One shaft drives both arms of a toy robot from a gear in its middle. Distances are from mid-length, the same to both ends. The plastic gear has a hexagon bore, 4.92 mm across flats, and reaches to 14 mm. From there to 47.5 mm sits a plastic sleeve with the same hexagon bore; it needs a positive stop at 46 mm and narrows to a 3.92 mm round hole beyond it. Next comes a clutch half with a 4.12 mm round bore, which must turn freely on the shaft and is held at 57.6 mm by a DIN 6799 clip for a 3.2 mm groove. A spring loads that clip with about 11 N. Nothing may reach past 60.5 mm. Gear and sleeves are pushed on from the ends. The clutches slip at up to 0.18 N m; should one seize, its side takes the stalled motor's 0.6 N m. 40,000 a year.

Torque has to pass from steel to plastic without pins or keys, and drawn hexagon bar does that as bought. A bar 5 mm across flats presses into the 4.92 mm bores. At 0.6 N m its shear stress is about 600 / 23.5 = 26 MPa, so strength doesn't set the size.

I saw the bar to length and turn only the ends. The hexagon runs to 46 mm each way, where the step down to the round end is the sleeve's stop. The ends are 3.96 mm across, which leaves 0.16 mm for the clutch half to turn and is still tight in the sleeve's 3.92 mm hole. The clip's groove starts at 57.6 mm and is 0.65 mm wide, and the shaft ends at 60 mm.

A 45° chamfer, 0.44 mm deep at the hexagon's corners, leads it into the plastic bores, which sharp corners would shave. Free-cutting steel suits the short turning work.

The model, in FreeCAD:

```python
"""Cross shaft."""

import math

import FreeCAD as App
import Part
from FreeCAD import Vector

SHAFT_AF = 5
SHAFT_HEX = 46
SHAFT_END = 60
SHAFT_D = 4
SHAFT_PLAY = 0.04
SHAFT_LEAD = 0.5
GROOVE_X, GROOVE_D, GROOVE_WIDE = 57.6, 3.2, 0.65  # for a DIN 6799 clip


def turned(*corners):
    """A body of revolution about z."""
    points = [Vector(r, 0, z) for r, z in corners]
    profile = Part.Face(Part.makePolygon(points + points[:1]))
    return profile.revolve(Vector(0, 0, 0), Vector(0, 0, 1), 360)


def hexagon(af, start, end):
    """A hexagon along z, af across its flats, with corners on x."""
    radius = af / 2 / math.cos(math.radians(30))
    angles = [math.radians(60 * i) for i in range(6)]
    points = [Vector(radius * math.cos(a), radius * math.sin(a), start) for a in angles]
    profile = Part.Face(Part.makePolygon(points + points[:1]))
    return profile.extrude(Vector(0, 0, end - start))


shaft = hexagon(SHAFT_AF, -SHAFT_HEX, SHAFT_HEX)
lead = [(0, SHAFT_HEX), (SHAFT_AF / 2 - 0.05, SHAFT_HEX), (SHAFT_AF / 2 - 0.05 + SHAFT_LEAD, SHAFT_HEX - SHAFT_LEAD)]
shaft = shaft.common(turned(*lead, *[(r, -z) for r, z in lead[::-1]]))
r, groove, rim = (SHAFT_D - SHAFT_PLAY) / 2, GROOVE_D / 2, GROOVE_X + GROOVE_WIDE
end = [(r, GROOVE_X), (groove, GROOVE_X), (groove, rim), (r, rim), (r, SHAFT_END - 0.3), (r - 0.3, SHAFT_END), (0, SHAFT_END)]
shaft = shaft.fuse(turned(*end, *[(r, -z) for r, z in end[::-1]])).removeSplitter()

result = shaft
Part.show(result)
```
